We need a holder for the servo that swings a robot's leg sideways. One shape for both hips, 200 a year. Datum: roll axis along y, x outward, z up.

The servo is 41 x 21 x 27 mm, output forward, tail at x 30.5. Both faces, at y ±13.5, have M2 holes at x 19.5, z ±8; the rear one also has plug sockets from x 23 outward. It goes in from the outer end with its shaft bare. A 9.5 mm hub in front and a 9 mm bush behind are added afterwards. It stalls at 1.2 N m.

The carrier rolls 10° in and 35° out inside a fork with cheeks at y ±19.7 and a web 22 mm above the axis. The web reaches x ±11.5; beyond x ±7 its underside slopes up, to z 24.1 at the edges. A 28 mm disc round its top, centred over the axis, has its underside at z 25.4. The leg's yoke is a flat plate under it at z −12.5, with 2.6 mm screw holes at x −10.8 and 13.5, y ±16.7, a 2.4 mm locating hole at x −11, y 0, and a slot 2.4 x 3.2, lengthwise in x, at x 28, y 0. It also passes on the torque of the leg's pitch servo, 1.2 N m about x at stall.

A sleeve that the servo slides into holds it on five sides and keeps the outside small. It is sintered in PA12, with walls of just under 2 mm on four sides and 2.8 at the inner end.

The pocket leaves 0.1 mm at the servo's faces and 0.2 above and below. A slot 10.6 mm wide in the front and rear walls lets the shaft slide in, and later clears hub and bush. Beyond x 23 those walls are left out, so the plugs can be reached. Four M2 screws hold the case.

The inner end stops at x −13.5 and the top at z 12.5. That corner turns on a radius of 18.4 mm, under the web at 22. At 35° out the top passes the web's outer edge with 0.7 mm to spare, and a notch in it, 14 mm wide from x 12.5 outward, makes room for the disc.

Below, four bosses take the yoke's screws. They reach y ±19.1, 0.6 inside the cheeks. At stall the two rows, 24.3 mm apart, see 1,200 / 24.3 = 49 N, or 25 N a screw. The pitch servo loads them across, at 33.4 mm: 1,200 / 33.4 = 36 N, or 18 N a screw. With both at stall the worst screw holds 43 N, little for a 2 mm screw in PA12. Two 2.2 mm pegs locate the yoke. Front and rear are alike, so the piece turned round serves the other hip.

The part in CadQuery (millimetres):

```python
"""Hip carrier. A sleeve for the roll servo, from its axis."""

import cadquery as cq

NOSE, TAIL, CASE = 10.5, 30.5, 13.5      # half its width, axis to tail, half its height
MOUNT_X = 19.5
MOUNT_Y = 8
MOUNTS = [(MOUNT_X, MOUNT_Y), (MOUNT_X, -MOUNT_Y)]
NOTCH_X = 23
FIT, SNUG = 0.2, 0.1                     # play beside a servo, and on the faces that are screwed
GRIP = 2                                 # plastic under a screw's head
POCKET, CRADLE = NOSE + FIT, CASE + GRIP
CLEAR = 2.4
PILOT = 1.6
BOSS = 5
PEG_D, PEG_H = CLEAR - FIT, 2            # pegs that locate one frame on the next
FORK_W = 11.5                            # half width of the hip fork, in x
CARRIER_H = 12.5
CARRIER_END = -13.5
YOKE_W = 19.1
YOKE_SCREWS = [(x, y) for x in (-10.8, 13.5) for y in (-16.7, 16.7)]   # from the roll axis
YOKE_PEGS = [(-11, 0), (28, 0)]


def pm(size):
    return (-size, size)


def block(x, y, z):
    return cq.Workplane("XY", origin=(x[0], y[0], z[0])).box(
        x[1] - x[0], y[1] - y[0], z[1] - z[0], centered=False
    )


def lead_in(x, u, v, r=0.3, size=0.6):
    """The chamfer round the mouth of a pocket, 2u by 2v, which opens toward +x at x."""
    inner, outer = [
        cq.Sketch().rect(2 * (u + k), 2 * (v + k)).vertices().fillet(r + k)
        for k in (-0.05, size + 0.05)
    ]
    return (
        cq.Workplane("YZ", origin=(x - size - 0.05, 0, 0))
        .placeSketch(inner, outer.moved(cq.Location(cq.Vector(0, 0, size + 0.1))))
        .loft(ruled=True)
    )


h = CARRIER_H

# sleeve, yoke flange and screw bosses
carrier = (
    block((CARRIER_END, TAIL), pm(CRADLE), pm(h)).edges("|Y").fillet(1)
    .union(block((CARRIER_END, -POCKET), pm(YOKE_W - SNUG), pm(h)).edges("|X").fillet(1))
    .union(
        cq.Workplane("XY", origin=(0, 0, -h))
        .pushPoints(YOKE_SCREWS)
        .circle((BOSS - 0.2) / 2)
        .extrude(6)
    )
)

# servo pocket, and the slot through its side walls
slot = (
    cq.Workplane("XZ")
    .moveTo(TAIL, -5.3)
    .lineTo(0, -5.3)
    .threePointArc((-5.3, 0), (0, 5.3))
    .lineTo(TAIL, 5.3)
    .close()
    .extrude(CRADLE, both=True)
)
carrier = (
    carrier
    .cut(block((-POCKET, TAIL + 5), pm(CASE + SNUG), pm(POCKET)).edges("|Y").fillet(1))
    .cut(slot)
    .cut(block((NOTCH_X, TAIL), pm(CRADLE), pm(POCKET)))
    .cut(block((FORK_W + 1, TAIL), pm(7), (0, h)))
    .cut(block((-8, 26), pm(10), (-h, 0)).edges("|Z").fillet(3))
)

# holes for the M2 screws of the servo
carrier = carrier.cut(
    cq.Workplane("XZ").pushPoints(MOUNTS).circle(CLEAR / 2).extrude(CRADLE, both=True)
)

# pilots for the yoke's screws, from below
underside = cq.Workplane(cq.Plane(origin=(0, 0, -h), xDir=(1, 0, 0), normal=(0, 0, -1)))
carrier = (
    carrier.copyWorkplane(underside)
    .pushPoints(YOKE_SCREWS)
    .cskHole(PILOT, PILOT + 0.6, 90, depth=6)
)

# each peg begins 0.5 inside the face that it stands on, and ends in a lead-in
pegs = (
    cq.Workplane("XY", origin=(0, 0, -h - PEG_H))
    .pushPoints(YOKE_PEGS)
    .circle(PEG_D / 2)
    .extrude(PEG_H + 0.5)
)
carrier = carrier.union(pegs).faces("<Z").edges().chamfer(0.5)

carrier = (
    carrier
    .cut(lead_in(NOTCH_X, CASE + SNUG, POCKET - 0.6))
    .cut(lead_in(TAIL, CASE + SNUG, POCKET))
)

result = carrier
```
